Please design the moving half of the valve in a coolant socket. Distances are from its front face, in the shut position.

The plug's flat nose, 11.07 mm across with a 0.4 mm edge radius, pushes it back 10.4 mm, at most 11. Its front runs in an 11.14 mm bore and through an 11 × 1.5 mm O-ring, seated in a 13.6 mm groove and centred 1.15 mm back. That seal must pass from sleeve to nose without a gap. At 3.4 mm the bore opens to 12.7 mm; the step there is the forward stop. The wide bore ends at 32.2 mm, at the plate that the spring rests on.

Inside stands a fixed stem: a 7.18 mm head, flush with the face, with a 4.5 × 1.5 mm O-ring on a 4.7 mm root, centred 2.3 mm back, then a 3.2 mm rod. Coolant flows round the rod at 6.4 l/min. A spring of 10.8 mm outside diameter, with its front end at 4.5 mm, pushes forward with 15 to 24 N.

Water-glycol at 6.9 bar, no burst at 20.7 bar. 50,000 a year.

Two sliding seals meet this sleeve, one outside and one inside, so both faces must be fine and concentric. I turn it from stainless 316, which stands up to coolant on all sides.

The front matches the nose at 11.07 mm. Its edge has a cone only 0.15 mm deep, so the outer seal can bridge the notch as the nose follows. The bore is 7.24 mm, for 15% squeeze on the stem's seal, with a 30° lead-in where that seal re-enters on closing. Round the rod it leaves π/4 × (7.24² − 3.2²) = 33 mm² for flow.

A 12.3 mm flange stops on the step. Behind it a 12.64 mm skirt, 10 mm long, guides the sleeve, and its 11.1 mm bore houses the spring; the wall is 0.77 mm, and 0.6 mm where this bore runs on into the flange. As the sleeve moves back, the space ahead of the skirt must fill with about 0.3 ml. Two 1.5 mm cross holes let coolant in and out.

The model, in FreeCAD:

```python
"""Valve sleeve, shut. z runs back from the socket's mouth, so the sleeve's front face is at FACE_AT, not at 0."""

from math import radians, tan
import FreeCAD as App
import Part
from FreeCAD import Vector

NOSE_D = 11.07
VALVE_D = 7.24
RUNNING = 0.06
EDGE = 0.3
BREAK = 0.1
LEAD, LEAD_IN = 0.2, 30  # depth and angle of the cones that seals pass
GUIDE_END = 20.2
WELL_D = 12.7
FACE_AT, SPRING_AT, VALVE_END, CUP_D = 16.8, 21.3, 34, 11.1  # the spring lies in the valve sleeve's long skirt
FACE_LEAD = 0.15  # a short cone, so that the main seal bridges the notch between valve sleeve and nose
SLIDE_D, SLIDE_AT, STOP_D = WELL_D - RUNNING, 24, 12.3
VENT_D, VENT_AT = 1.5, 23  # lets coolant in and out of the room ahead of the skirt


def run(d0, d1, angle=45):
    """Length of a cone between two diameters, at an angle to its axis."""
    return abs(d1 - d0) / 2 / tan(radians(angle))


LEAD_L = run(0, 2 * LEAD, LEAD_IN)
VALVE_OUTSIDE = [
    (NOSE_D - 2 * FACE_LEAD, FACE_AT), (NOSE_D, FACE_AT + run(0, 2 * FACE_LEAD, LEAD_IN)), (NOSE_D, GUIDE_END), (STOP_D, GUIDE_END),
    (STOP_D, SLIDE_AT - EDGE), (SLIDE_D, SLIDE_AT), (SLIDE_D, VALVE_END - EDGE), (SLIDE_D - 2 * BREAK, VALVE_END)]
VALVE_BORE = [(VALVE_D + 2 * LEAD, FACE_AT), (VALVE_D, FACE_AT + LEAD_L)]
VALVE_CUP = [
    (VALVE_D, SPRING_AT - 3 * LEAD_L), (VALVE_D + 6 * LEAD, SPRING_AT), (CUP_D, SPRING_AT), (CUP_D, VALVE_END - LEAD_L), (CUP_D + 2 * LEAD, VALVE_END)]


def section(corners):
    """Half section of a turned piece."""
    points = [Vector(d / 2, 0, z) for d, z in corners]
    return Part.Face(Part.makePolygon(points + points[:1]))


sleeve = section(VALVE_OUTSIDE + (VALVE_BORE + VALVE_CUP)[::-1]).revolve(Vector(0, 0, 0), Vector(0, 0, 1), 360)
vent = Part.makeCylinder(VENT_D / 2, 2 * WELL_D, Vector(-WELL_D, 0, VENT_AT), Vector(1, 0, 0))

result = sleeve.cut(vent)
Part.show(result)
```
